- Carries a hand grip on a rowing machine's lever arm. The same piece should serve right and left arms.
- Datum: where the bar's axis crosses the centre line of the arm's top member, a tube 80 mm deep and 40 mm wide. The bar goes through its depth and is welded.
- The grip's middle lies 241 mm above the datum and 129 mm to the side. Its axis leans 60° from the bar's upright part.
- The grip has a 25.4 mm bore, 145 mm deep; its middle is 64 mm from the bore's floor. An M6 screw enters through the floor, and an M6 set screw presses on the bar 136 mm from the floor.
- Load: 800 N at the grip's middle, in any direction across the lever.
- Sweaty hands, cleaning fluid.
- 800 a year.

One bend in one plane reaches the grip's position, and a flat piece can be turned to suit either arm. I use 25 mm round S355 bar, bent by CNC to a 60 mm radius, 2.4 times its diameter.

The grip's middle is 239 mm from the member's top face, so the root sees at most 800 N × 239 mm / 1,534 mm³ = 125 MPa.

The first straight is 184 mm. It starts 52 mm below the datum, so 12 mm stick out under the member for a second weld. The other straight is 178 mm: 145 mm go into the grip and 33 mm keep it clear of the bend.

The grip end is drilled 5 mm and tapped M6, 18 mm deep. A 6.5 mm dimple on the inside of the bend takes the set screw, so the grip can't turn. Both ends have 1 mm chamfers for sliding in.

Bare S355 rusts under sweat and cleaning fluid, so the bar is powder-coated with the arm after welding, its M6 thread plugged. A coat of 0.1 mm makes the bar 25.2 mm thick, which still enters the grip's 25.4 mm bore.

The part in FreeCAD (millimetres):

```python
"""High bar. The origin is the centre of its lower end, 52 mm below the brief's datum; z points up."""

import math

import FreeCAD as App
import Part
from FreeCAD import Vector

BAR = 25
BAR_BEND = 60
BAR_CHAMFER, BAR_THREAD, DIMPLE = 1, (6, 18), (6.5, 2)  # for the grip's end screw and its set screw
BAR_DRILL = (5, 22)
HIGH_BAR = (184, 60, 178)
GRIP_SOCKET = 145
GRIP_SCREW_AT = 9
DRILL_POINT = 0.3  # of the diameter


def drilled(d, depth):
    """A drill's cut down from z = 0, with its point below depth."""
    point = DRILL_POINT * d
    shank = Part.makeCylinder(d / 2, depth, Vector(0, 0, -depth))
    return shank.fuse(Part.makeCone(0, d / 2, point, Vector(0, 0, -depth - point)))


def bend_point(first, angle):
    """The point (x, z) on the bend after turning by angle."""
    a = math.radians(angle)
    return BAR_BEND * (1 - math.cos(a)), first + BAR_BEND * math.sin(a)


def end_point(first, angle, second):
    x, z = bend_point(first, angle)
    a = math.radians(angle)
    return x + second * math.sin(a), z + second * math.cos(a)


def bar_path(first, angle, second):
    """Straight along z, one bend toward x, straight again."""
    start, bend, middle, straight, end = [
        Vector(x, 0, z)
        for x, z in (
            (0, 0),
            (0, first),
            bend_point(first, angle / 2),
            bend_point(first, angle),
            end_point(first, angle, second),
        )
    ]
    return Part.Wire(
        [
            Part.LineSegment(start, bend).toShape(),
            Part.Arc(bend, middle, straight).toShape(),
            Part.LineSegment(straight, end).toShape(),
        ]
    )


def bar_end(sizes):
    x, z = end_point(*sizes)
    return App.Placement(Vector(x, 0, z), App.Rotation(Vector(0, 1, 0), sizes[1]))


def dimple_place(sizes):
    """On the bar's skin under the set screw; z points out of it."""
    return bar_end(sizes) * App.Placement(
        Vector(BAR / 2, 0, GRIP_SCREW_AT - GRIP_SOCKET), App.Rotation(Vector(0, 1, 0), 90)
    )


sizes = HIGH_BAR

path, (thread, tapped) = bar_path(*sizes), BAR_THREAD
profile = Part.Wire(Part.Circle(Vector(0, 0, 0), Vector(0, 0, 1), BAR / 2).toShape())
part = path.makePipeShell([profile], True, False)
ends = [face for face in part.Faces if isinstance(face.Surface, Part.Plane)]
part = part.makeChamfer(BAR_CHAMFER, [edge for face in ends for edge in face.Edges])

tap = Part.makeCylinder(thread / 2, tapped, Vector(0, 0, -tapped))
part = part.cut(tap.transformed(bar_end(sizes).toMatrix()))

for place, (d, depth) in ((dimple_place(sizes), DIMPLE), (bar_end(sizes), BAR_DRILL)):
    hole = drilled(d, depth)
    part = part.cut(hole.transformed(place.toMatrix()))

result = part
Part.show(result)
```
